- Joins a bought weld-on sprocket to a gearmotor's shaft.
- Datum: the shaft's shoulder. The shaft is 35 mm in diameter and 70 mm long, with a 10 x 8 x 56 key to DIN 6885.
- Sprocket: 16B-1, 17 teeth, bore 70 mm, 16.2 mm thick. Its middle plane must lie 10 mm from the datum.
- The chain's plates run 58 mm from the shaft's axis.
- A steel wall stands 84 mm from the datum. The gearmotor goes in and out of the machine with the hub and sprocket on its shaft.
- Torque: 620 N m, in both directions, with frequent starts. The chain pulls about 9 kN sideways.
- It must not creep along the shaft, and must come off for service.
- 150 a year.

620 N m on a 35 mm shaft is hard on the key. It bears on the hub over about 46 x 3 mm, so the pressure is 620 / 0.0175 / 138 = 257 MPa. That is beyond the yield point of mild steel, so the hub is C45, preheated for welding.

It is turned from a sawn slug, 68 mm long, to use nearly the whole shaft. A 69.9 mm spigot centres the sprocket, which seats against the 80 mm body and is welded on. The sprocket sits at the end next to the motor, which keeps the chain's pull close to the motor's bearing.

The 35.04 mm bore slides on by hand. It comes off only once the gearmotor is lifted out, as the wall leaves just 14 mm beyond the hub. The keyway is broached 10 mm wide, and an M8 set screw halfway along the 80 mm body presses on the key and stops creep. The 80 mm body stays well inside the chain.

The part in CadQuery (millimetres):

```python
"""Motor hub. About the middle of the sprocket that is welded on its spigot."""

import cadquery as cq

DRUM_SHAFT_D = 50
SHAFT_D = 40
CHAIN_12B = dict(pitch=19.05, roller=12.07, inside=11.68, wide=25.2, high=16.13, pin=5.94, teeth=15, tooth=11.1, tips=100, hub=68, spigot=60, long=50)
CHAIN_16B = dict(pitch=25.4, roller=15.88, inside=17.02, wide=36.1, high=21.08, pin=8.28, teeth=17, tooth=16.2, tips=149, hub=80, spigot=70, long=68)
MOTOR_SHAFT = (35, 70)
HUB = {"Motor": (CHAIN_16B, MOTOR_SHAFT[0]), "Driven": (CHAIN_16B, SHAFT_D), "Boom": (CHAIN_12B, SHAFT_D)}
KEYED_D = {"Drum": DRUM_SHAFT_D, **{kind: bore for kind, (_, bore) in HUB.items()}}
KEY = {"Motor": (10, 8, 56), "Driven": (12, 8, 63), "Boom": (12, 8, 45), "Drum": (14, 9, 140)}  # DIN 6885
KEY_DEPTH = {kind: high / 2 + 1 for kind, (_, high, _) in KEY.items()}


def turned(*profile):
    """A round piece about Z from the corners (diameter, z) of its section."""
    return (
        cq.Workplane("XZ")
        .polyline([(d / 2, z) for d, z in profile])
        .close()
        .revolve(360, (0, 0, 0), (0, 1, 0))
    )


def keyway_roof(kind):
    return KEYED_D[kind] / 2 + KEY[kind][1] - KEY_DEPTH[kind] + 0.3


kind = "Motor"

chain, bore = HUB[kind][0], HUB[kind][1] + 0.04  # F7: it slides onto ground bar or a motor's shaft
face, end, spigot = chain["tooth"] / 2, chain["long"] - chain["tooth"] / 2, chain["spigot"] - 0.1

part = turned(
    (bore, -face),
    (spigot - 2, -face),
    (spigot, 1 - face),
    (spigot, face),
    (chain["hub"], face),
    (chain["hub"], end - 1),
    (chain["hub"] - 2, end),
    (bore + 2, end),
    (bore, end - 1),
)
keyway = cq.Workplane("XY", origin=(0, 0, -face)).box(
    keyway_roof(kind), KEY[kind][0], chain["long"], centered=(False, True, False)
)
# set screw on the key
set_screw = cq.Workplane("YZ", origin=(0, 0, chain["long"] / 2)).circle(8 / 2).extrude(chain["hub"])

result = part.cut(keyway).cut(set_screw)
```
